- Four of these work in each robot's wrist, in pairs. Each pair turns a drive through 90° at 1:1.
- Datum: the point where the two axes cross; z runs back along the gear's own shaft.
- Shaft: 25 mm, ending at z = 43, with a 6 mm key from z = 45 to 59 that stands 1.5 mm proud.
- Behind, in three of the four places: a ball bearing at z = 62. The gear may touch only its inner ring, up to 32 mm across.
- In front, in two places: a smaller gear on an inner shaft, up to 45.2 mm across, between z = 18 and 31.
- In three places the gear also carries an inner shaft's bearing, 32 mm outside and 9 mm wide, from z = 33.
- 23 N m at peak, 2,000 rpm, greased.
- 6,000 a year.

At 6,000 a year a press tool pays, and every step of this gear can face along the axis. So it is sintered with its teeth, then broached for the key, hardened and ground in its bores.

Twenty-two teeth of module 3 give a 66 mm pitch circle, wide enough for the smaller gear to nest inside. The teeth are about 9 mm wide. At a mean radius of about 30 mm the force is 770 N, and bending about 90 MPa.

A 32 mm seat from z = 33 to 42 takes the inner bearing. Behind it the bore narrows to 24.98 mm for a press fit on the shaft, over 19 mm. The hub is 50 mm across and ends in a 32 mm nose that meets only the rear bearing's inner ring. One shape serves all four places; where there is no inner bearing its seat stays empty.

The model, in CadQuery:

```python
"""Large mitre gear."""

import math
import cadquery as cq

BEARING_FIT = 0.01  # interference of outer rings, M7

# A parallel key, DIN 6885.
KEY_WIDE, KEY_HIGH, KEY_SUNK = 6, 4, 2.5
BACKLASH = 0.12
MIDDLE_TUBE = 25

MITRE_MODULE, MITRE_SEAT = 3, (32 - BEARING_FIT) / 2
TEETH = 22
PROFILE = [(MITRE_SEAT, 33), (21.8, 33), (27.6, 24.3), (34.3, 30.4), (34.6, 30.4), (34.6, 44), (25, 44), (25, 59),
           (16.3, 59), (16, 62), (12.49, 62), (12.49, 42), (MITRE_SEAT, 42)]


def flank_angle(teeth, module, r):
    """Half the angle of a tooth gap at radius r, for involutes of 20 degrees, in radians."""
    pressure, pitch = math.radians(20), teeth * module / 2
    here = math.acos(min(pitch * math.cos(pressure) / r, 1))
    return math.pi / (2 * teeth) + BACKLASH / (2 * pitch) - (math.tan(pressure) - pressure) + math.tan(here) - here


def mitre_gaps(teeth, floor):
    """The tooth gaps of a mitre gear: the involutes of its back cone, drawn toward the apex. One gap lies on +x."""
    pitch, virtual = teeth * MITRE_MODULE / 2, teeth * math.sqrt(2)
    back = virtual * MITRE_MODULE / 2

    def corner(height, side, size):
        r = back + height * MITRE_MODULE
        angle = flank_angle(virtual, MITRE_MODULE, r) * (0.8 if height < -1 else 1)
        return (r * math.cos(angle) - back) * size, side * r * math.sin(angle) * size

    def outline(size):
        plane = cq.Plane(origin=(pitch * size, 0, pitch * size), xDir=(1, 0, -1), normal=(1, 0, 1))
        return (
            cq.Workplane(plane)
            .moveTo(*corner(-1.25, -1, size))
            .lineTo(*corner(-0.4, -1, size))
            .threePointArc(corner(0.4, -1, size), corner(1.2, -1, size))
            .lineTo(*corner(1.2, 1, size))
            .threePointArc(corner(0.4, 1, size), corner(-0.4, 1, size))
            .lineTo(*corner(-1.25, 1, size))
            .close()
            .val()
        )

    above = cq.Workplane("XY", origin=(0, 0, floor)).box(200, 200, 100, centered=(True, True, False))
    gap = cq.Workplane(obj=cq.Solid.makeLoft([outline(0.6), outline(1.3)], True)).cut(above)
    return [gap.rotate((0, 0, 0), (0, 0, 1), 360 * k / teeth).val() for k in range(teeth)]


# The apex of the gear's cone is at the origin.
piece = cq.Workplane("XZ").polyline(PROFILE).close().revolve(360, (0, 0, 0), (0, 1, 0))

gaps = mitre_gaps(TEETH, max(PROFILE)[0] + 1)
piece = piece.cut(cq.Workplane("XY").newObject(gaps))

reach = MIDDLE_TUBE / 2 - KEY_SUNK + KEY_HIGH + 0.1
keyway = cq.Workplane("XY").box(reach, KEY_WIDE, 100, centered=(False, True, False))

result = piece.cut(keyway)
```
